Paper offcuts drop onto the level part of a conveyor belt, and a wall on each side must steer them to its middle; design the near one. Take the belt's top at the bend as datum, x toward the tail and y from the centre line. The side rail's face is at y 274.5, with M8 screws at x 40 and 830, 14 mm below the belt. Toward the bend the wall meets the incline's wall, which climbs at 38°: upright at y 276 from 25 below to 107 above its belt, then falling inward at 45° to y 190. At x 978 it meets an upright end wall that slopes inward at 20° to a lip at x 916. A screen that can change sides needs three M5 fixings at x 188, 508 and 828, y 230. A rubber strip will seal the gap to the belt. Two gussets, welded into the wall's fold at x 270 and 680, will stand on the rail's top, which is level with the belt. The trimmer's outlet is 158 mm above the belt; 150 walls are wanted yearly.

Offcuts must slide and people lean on it, so the wall is 1.5 mm stainless 304, polished, laser-cut with a single fold.

The upright face stands at y 276, against the rail, with two 9 mm holes for the M8 screws. It starts 25 mm below the belt and rises to a rim 46 mm above it, which leaves ample room under the outlet for the screen. There the sheet folds inward through 115° and falls at 25° to y 190, in line with the incline's wall. At 25° paper slides as long as friction stays below tan 25° = 0.47.

The lip's underside is 4.6 mm above the belt, and the rubber strip closes the rest. Held by its two screws alone, the thin sheet would twist under a leaning hand until the lip rubbed on the belt; the gussets take that load down to the rail, so the wall mustn't be used without them.

Toward the bend, both faces are cut along the line where they meet the incline's wall, 0.3 mm short of it along x, so that the two come off separately. Toward the tail, the slope is cut to the end wall's slope for a welded corner. Three 6 mm holes in the slope take weld nuts for the screen.

CAD program (CadQuery, mm):

```python
"""Near hopper wall. z = 0 is the floor, 92 below the belt's top; the near side lies toward -y."""

from math import cos, radians, sin, tan
import cadquery as cq

CLEAR = {3: 3.4, 4: 4.5, 5: 5.5, 6: 6.6, 8: 9}
SHEET = 1.5  # the inside bend radius is one thickness
SEAM = 0.3  # the wall stops so far short of the mitre, along x
SLOPE = 38
BELT_Z = 92
WALL_Y = 276
MEMBER_X, MEMBER_PITCH = (40, 830), 20
RAIL_H = 48
MEMBER_DROP = RAIL_H / 2
THROAT_Y = 190
WALL_DROP = 25
CREASE_H, WALL_PITCH = 21, 45
RIDGE_H = CREASE_H + (WALL_Y - THROAT_Y) * tan(radians(WALL_PITCH))
LIP_Z, HOPPER_PITCH = 98, 25
RIM_Z = LIP_Z + (WALL_Y - THROAT_Y) * tan(radians(HOPPER_PITCH))
END_X, END_LIP_X, END_PITCH = 978, 916, 20
END_LIP_Z = RIM_Z - (END_X - END_LIP_X) * tan(radians(END_PITCH))
END_LIP_Y = THROAT_Y + (END_LIP_Z - LIP_Z) / tan(radians(HOPPER_PITCH))
UPSTAND_HOLE_X, UPSTAND_HOLE_Y = (188, 508, 828), 230
WELD_NUT_HOLE = 6


def mitre(z, h):
    """x and s of the place where the level z meets the incline's level h; s runs up the incline from the bend, h stands square above its belt."""
    x = (h - (z - BELT_Z) * cos(radians(SLOPE))) / sin(radians(SLOPE))
    return x, (z - BELT_Z) * sin(radians(SLOPE)) - x * cos(radians(SLOPE))


SCREW_H = MEMBER_PITCH / 2 - MEMBER_DROP
WALL_SCREWS = [(x, BELT_Z + SCREW_H) for x in MEMBER_X]


def setback(angle, t=SHEET, r=SHEET):
    """From the outside corner of a fold to where its radius starts."""
    return (r + t) * tan(radians(angle / 2))


def wall_face(y, z, heading):
    """The outside face of a flange that runs along x and starts at the corner y, z."""
    return cq.Plane((0, y, z), (1, 0, 0), (0, -sin(radians(heading)), cos(radians(heading))))


def flange(face, outline, t=SHEET):
    return cq.Workplane(face).polyline(outline).close().extrude(t)


def fold(face, at, ends, angle, t=SHEET, r=SHEET):
    """The bend that carries on from a flange's edge."""
    edge = cq.Plane(face.toWorldCoords((sum(ends) / 2, at, t / 2)), face.xDir, face.yDir)
    axis_y = -(r + t / 2)
    return cq.Workplane(edge).rect(ends[1] - ends[0], t).revolve(angle, (0, axis_y), (1, axis_y))


def drill(face, points, d, depth=SHEET):
    """Cutters for holes from a plane along its normal."""
    return cq.Workplane(face).pushPoints(points).circle(d / 2).extrude(depth)


HOPPER_FACE = wall_face(WALL_Y, RIM_Z, 180 + HOPPER_PITCH)
HOPPER_HOLES = [(x, (WALL_Y - UPSTAND_HOLE_Y) / cos(radians(HOPPER_PITCH))) for x in UPSTAND_HOLE_X]


def make_far_hopper_wall():
    back, run = setback(90 + HOPPER_PITCH), cos(radians(HOPPER_PITCH))
    slope_l, corner_l, low = (WALL_Y - THROAT_Y) / run, (WALL_Y - END_LIP_Y) / run, BELT_Z - WALL_DROP
    foot, rim, lip = (mitre(z, h)[0] + SEAM for z, h in ((low, -WALL_DROP), (RIM_Z, RIDGE_H), (LIP_Z, CREASE_H)))
    ends = (rim + (lip - rim) * back / slope_l, END_X - (END_X - END_LIP_X) * back / corner_l)
    outer = wall_face(WALL_Y, 0, 90)
    return (
        flange(outer, [(foot, low), (END_X, low), (END_X, RIM_Z - back), (rim + (foot - rim) * back / (RIM_Z - low), RIM_Z - back)])
        .union(fold(outer, RIM_Z - back, ends, 90 + HOPPER_PITCH))
        .union(flange(HOPPER_FACE, [(ends[0], back), (ends[1], back), (END_LIP_X, corner_l), (END_LIP_X, slope_l), (lip, slope_l)]))
        .cut(drill(outer, WALL_SCREWS, CLEAR[8]))
        .cut(drill(HOPPER_FACE, HOPPER_HOLES, WELD_NUT_HOLE))
    )


result = make_far_hopper_wall().mirror("XZ")
```
